In a robot's elbow a hollow gear shaft takes 28 N m at up to 1,840 rpm from a 28-tooth, module 2 pinion, 84 mm off its axis, and turns at half the pinion's speed; z runs back along the shaft, and the pinion spans z 25 to 42. Two 25 x 47 x 15 taper bearings carry it between z -4.5 and 25.5, set by an M25 x 1.5 nut in front, and a tube with a 30-tooth, module 0.7 spline socket takes the drive off between z -47 and -27. Another shaft turns inside it, with a 13.3 mm spline tip that must pass right through, a 14 x 16 x 10 bush at z -15 and a 17 x 35 x 10 ball bearing at z 31, kept in by a rear ring with four M3 on an 80 circle; all run in grease, 1,000 a year.

Half speed at 84 mm centres means 56 teeth of module 2. I make gear and shaft in one piece, 88 mm long, because no joint fits between the bearings and the shaft inside. A forged 16MnCr5 blank saves turning a 116 mm bar down to 25 mm; only the teeth are case hardened, and the bearing seats are ground.

The toothed rim is 15 mm wide. Tooth force is 28 / 0.056 = 500 N, a light load for module 2. The weakest section is the 19 mm neck behind the spline, over a 14.5 mm bore: 16 x 28,000 x 19 / (π x (19⁴ - 14.5⁴)) = 31 MPa. That bore lets the inner spline through.

A 33 mm shoulder at z 25.5 backs the bearings, and the thread lies just ahead of them. The 35 mm pocket for the ball bearing sits inside the rim, which costs no length. The four M3 heads are sunk 8 mm into its front face.

CAD program (FreeCAD, mm):

```python
"""Bend gear."""

import math
import FreeCAD as App
import Part
from FreeCAD import Vector

LEAD_IN = 0.5  # chamfer on turned edges and bore mouths
TIGHT = 0.01  # of bearings and gears on their seats
CLEARANCE = {3: 3.4}  # ISO 273, medium
COUNTERBORE = {3: 6.5}


def polar(radius, angle):
    return radius * math.cos(math.radians(angle)), radius * math.sin(math.radians(angle))


def circle_of(count, diameter, start=0):
    """Places on a bolt circle."""
    return [polar(diameter / 2, start + 360 * k / count) for k in range(count)]


def tip(module, count):
    return module * (count + 2)


# Involute teeth, 20 degrees: module, count, and the backlash that comes off each tooth
WHEEL = (2, 56, 0.08)  # each mesh stays free with its centres 0.2 too close
WHEEL_FACE, WHEEL_WIDTH = 26, 15
BEND_SPLINE = (0.7, 30, 0.03)
TWIST_RETAINER_BOLTS = circle_of(4, 80, 45)  # for the rear ring, which keeps the inner shaft's ball bearing in this gear

# Outside and inside are read z, diameter, z, diameter, ..., z
OUTSIDE = (-47, tip(*BEND_SPLINE[:2]), -27, 19, -18, 25, -5.5, 22.5, -2.5, 25 + TIGHT, 25.5, 33, 26, tip(*WHEEL[:2]), 41)
INSIDE = (-47, 14.5, -15, 16 - 2 * TIGHT, 28, 27, 31, 35 - TIGHT, 41)


def contour(steps, inside=False, lead_in=LEAD_IN):
    """(diameter, z) along a stepped outside or bore, with a chamfer on each edge that stands out."""
    spans, points, way = list(zip(steps[1::2], steps[0::2], steps[2::2])), [], -1 if inside else 1
    for k, (d, z0, z1) in enumerate(spans):
        for z, other, along in ((z0, k - 1, 1), (z1, k + 1, -1)):
            rise = way * (d - spans[other][0]) / 2 if 0 <= other < len(spans) else 9
            cut = lead_in if rise >= 2 * lead_in and z1 - z0 > 2 * lead_in else 0
            points += [(d - way * 2 * cut, z), (d, z + along * cut)][::along] if cut else [(d, z)]
    return [p for k, p in enumerate(points) if p not in points[:k]]


def stepped(outside, inside):
    profile = [Vector(d / 2, 0, z) for d, z in contour(outside) + contour(inside, True)[::-1]]
    face = Part.Face(Part.makePolygon(profile + profile[:1]))
    return face.revolve(Vector(0, 0, 0), Vector(0, 0, 1), 360)


def flank(module, count, backlash, radius):
    """Half the angle that an involute tooth fills at this radius."""
    base, involute = module * count / 2 * math.cos(math.radians(20)), lambda a: math.tan(a) - a
    return math.degrees((math.pi / 2 - backlash / module) / count + involute(math.radians(20)) - involute(math.acos(min(base / radius, 1))))


def toothed(module, count, backlash, z):
    """The section of a spur gear or spline at height z, with a tooth on +x."""
    pitch = module * count / 2
    root = pitch - 1.25 * module
    foot = max(root, pitch * math.cos(math.radians(20)))
    top = pitch + module

    def spot(k, side, radius):
        return Vector(*polar(radius, 360 * k / count + side * flank(module, count, backlash, radius)), z)

    edges = []
    for k in range(count):
        if foot > root:
            edges.append(Part.makeLine(spot(k, -1, root), spot(k, -1, foot)))
        edges.append(Part.Arc(spot(k, -1, foot), spot(k, -1, pitch), spot(k, -1, top)).toShape())
        edges.append(Part.makeLine(spot(k, -1, top), spot(k, 1, top)))
        edges.append(Part.Arc(spot(k, 1, top), spot(k, 1, pitch), spot(k, 1, foot)).toShape())
        if foot > root:
            edges.append(Part.makeLine(spot(k, 1, foot), spot(k, 1, root)))
        edges.append(Part.makeLine(spot(k, 1, root), spot((k + 1) % count, -1, root)))
    return Part.Face(Part.Wire(edges))


part = stepped(OUTSIDE, INSIDE)

for teeth, z0, z1 in ((BEND_SPLINE, -47, -27), (WHEEL, WHEEL_FACE, WHEEL_FACE + WHEEL_WIDTH)):
    blank = Part.makeCylinder(tip(*teeth[:2]) / 2 + 1, z1 - z0, Vector(0, 0, z0))
    gaps = blank.cut(toothed(*teeth, z0).extrude(Vector(0, 0, z1 - z0)))
    part = part.cut(gaps)

# Clearance holes, with the screw heads sunk in from the front of the wheel
for x, y in TWIST_RETAINER_BOLTS:
    place = Vector(x, y, WHEEL_FACE)
    part = part.cut(Part.makeCylinder(COUNTERBORE[3] / 2, WHEEL_WIDTH - 7, place))
    part = part.cut(Part.makeCylinder(CLEARANCE[3] / 2, WHEEL_WIDTH, place))

result = part.removeSplitter()
Part.show(result)
```
